This rotating carrier takes a holding brake's torque from two friction linings to a hub on the motor's shaft.

- Linings: rings 98 to 116 diameter, 2 thick, one to be bonded on each side, flat and parallel.
- Hub: external involute spline, module 1.5, 30 teeth, 20°, 48 over the tips and 41.25 at the root. Its teeth are already thinned by 0.08 for play.
- Torque: 54 Nm, held at standstill in either direction.
- The carrier must slide along the hub by 0.2 mm by itself when the brake is released, then turn at up to 2500 rpm between the open faces.
- Screw heads round it leave a free diameter of 118.
- Carrier and linings together may be up to 8 thick.

3,000 a year are needed.

The disc has to be flat, light and strong at its teeth. I cut it by laser from S355 sheet, grind both faces to 2.8 mm and broach the spline afterwards, because a laser edge is too rough for a sliding fit.

The outside is 116, level with the linings and 1 mm clear of the screw heads. With the linings on, the pack is 6.8 mm thick.

The internal teeth have full width, since the hub already holds the play. They run from 43 to 48.75 mm, so the hub's tips and roots stay clear and only the flanks touch.

The torque is 54 Nm / 22.5 mm = 2,400 N at the pitch circle. Each tooth bears over 2.5 × 2.8 = 7 mm². Even if only half of the thirty teeth carry, the pressure is 23 N/mm², so plain steel without hardening is enough.

The part in build123d (millimetres):

```python
"""Brake disc."""

from math import acos, cos, degrees, pi, radians, sin, tan
from build123d import *

DISC_T = 2.8
DISC_D = 116
MODULE = 1.5
TEETH = 30
PRESSURE_ANGLE = 20
SPLINE_MINOR = 43
SPLINE_MAJOR = MODULE * (TEETH + 2.5)


def polar(r, angle):
    return r * cos(radians(angle)), r * sin(radians(angle))


def discs(z, d, centres):
    with BuildSketch(Plane.XY.offset(z)) as sketch:
        with Locations(*centres):
            Circle(d / 2)
    return sketch.sketch


def spline_outline(root_d, tip_d, backlash=0.0):
    """Involute teeth, the first on the X axis: the hub's section, or the hole in the disc."""
    pitch, angle = MODULE * TEETH / 2, radians(PRESSURE_ANGLE)
    base, involute = pitch * cos(angle), lambda a: tan(a) - a
    half = lambda r: degrees((pi * MODULE / 2 - backlash) / (2 * pitch) + involute(angle) - involute(acos(base / r)))
    radii = (max(base, root_d / 2), pitch, tip_d / 2)
    with BuildSketch() as tooth:
        with BuildLine():
            flanks = [ThreePointArc(*[polar(r, side * half(r)) for r in radii]) for side in (1, -1)]
            ThreePointArc(flanks[0] @ 1, (tip_d / 2, 0), flanks[1] @ 1)
            Polyline(flanks[0] @ 0, (0, 0), flanks[1] @ 0)
        make_face()
    with BuildSketch() as sketch:
        Circle(root_d / 2)
        with PolarLocations(0, TEETH):
            add(tooth.sketch)
    return sketch.sketch


with BuildPart() as part:
    extrude(discs(0, DISC_D, [(0, 0)]), DISC_T)
    extrude(spline_outline(SPLINE_MINOR, SPLINE_MAJOR), DISC_T, mode=Mode.SUBTRACT)

result = part.part
```
